- Holds an instrument tray outside the right wall of a robot's load bay.
- Datum: the lower rear fixing thread, on the wall's outer face.
- Wall: four M6 threads, at the datum, 22 mm ahead of it, and 81 mm above each of these. The deck's edge is 13 mm below the datum.
- Latch: behind the post, the closed lever of a tailboard latch ends 19 mm behind the datum. It lies 25 to 57 mm above the datum, reaches 27 mm out from the wall and swings outward to open.
- Tray: underside 277 mm above the datum, reaching from 23 to 131 mm out from the wall and from 143 mm behind to 37 mm ahead. A tongue on its inner edge runs in to the wall's plane above the fixings.
- Tray and instrument weigh 4 kg, centred about 45 mm above the tray's underside. Rough ground shakes them at 3 g in any direction, so allow 120 N. A person may also push with 200 N at the tray's upper edge, 48 mm above its underside.
- Outdoors; 60 a year.

A flat strip would be limp sideways, so the post is an angle folded from 3 mm S355. One leg, 52 mm wide, lies on the wall and takes the screws. It also resists fore-and-aft shaking, which matters because most of the tray hangs behind the fixings. The other leg stands 23 mm out along the rear edge and stiffens the post sideways.

The worst sideways case is the 200 N push at the tray's rear end, 244 mm above the upper screws, or 49 N m. The angle's section modulus in that direction is about 430 mm³, which alone would give 115 MPa, but an angle with unequal legs bends askew, and that raises the stress at the outward leg's edge to about 140 MPa. The push also acts 128 mm behind the outward leg, so it twists the post with 26 N m. The torsion constant is only about 650 mm⁴, so the shear stress is 26 000 × 3.04 / 650, or about 120 MPa. Together they make √(140² + 3 × 120²), or about 250 MPa. A slanting push, forward and outward at 45 degrees on the tray's rear outer corner, is worse still. It acts 183 mm from the post's bend and twists it with 37 N m, so the shear stress rises to about 170 MPa while the bending stress falls to about 110 MPa. Together they make √(110² + 3 × 170²), or about 315 MPa. S355 yields at 355 MPa, so the post holds, but only with a factor of 1.1.

At the top the outward leg flares to 70 mm from the wall, which carries the tray almost to its middle without a separate bracket. The flare is part of the same laser-cut blank. The foot ends 1 mm above the deck, so the screws alone set the height. The four 6.6 mm holes are drilled after folding, and the tray is welded on before coating.

CAD program (OpenSCAD, mm):

```openscad
// Post. Sizes run x forward, y to the left and z up from the robot's origin; the datum, the lower rear fixing thread, is at (-607, -275, 456).

$fn = 96;
eps = 0.01;

SHEET = 3.04;
S355_BEND = 1.5;
CLEAR = 6.6;  // M6 clearance holes
GASKET_GAP = 1.6;
HALF = 275;
RIM = 438;
DECK = RIM + GASKET_GAP + SHEET;
POST_X = [-622, -570];
POST_TOP = 733;
POST_FLANGE = 23;
POST_SCREWS = [for (x = [-607, -585], z = [456, 537]) [x, z]];

low = DECK + 1;
wide = -HALF - POST_FLANGE;
flare = -HALF - 70;

function arc(centre, r, from, to, steps = $fn / 4) =
    [for (i = [0:steps]) let (a = from + (to - from) * i / steps) centre + r * [cos(a), sin(a)]];

// The section of the sheet, bent to S355_BEND thicknesses inside
module folded() {
    inside = S355_BEND * SHEET;
    outside = inside + SHEET;
    centre = [POST_X[0] + outside, -HALF - outside];
    polygon(concat(
        [[POST_X[1], -HALF]],
        arc(centre, outside, 90, 180),
        [[POST_X[0], wide], [POST_X[0] + SHEET, wide]],
        arc(centre, inside, 180, 90),
        [[POST_X[1], -HALF - SHEET]]
    ));
}

// gusset under the tray, run into the flange by lap
module gusset(lap = 1) {
    translate([POST_X[0], 0, 0])
        rotate([90, 0, 90])
            linear_extrude(SHEET)
                polygon([
                    [wide, POST_TOP - 22],
                    [wide + lap, POST_TOP - 22],
                    [wide + lap, POST_TOP],
                    [flare, POST_TOP],
                    [flare, POST_TOP - 5]
                ]);
}

difference() {
    union() {
        translate([0, 0, low])
            linear_extrude(POST_TOP - low)
                folded();
        gusset();
    }
    for (p = POST_SCREWS)
        translate([p[0], -HALF + eps, p[1]])
            rotate([90, 0, 0])
                cylinder(d = CLEAR, h = SHEET + 2 * eps);
}
```
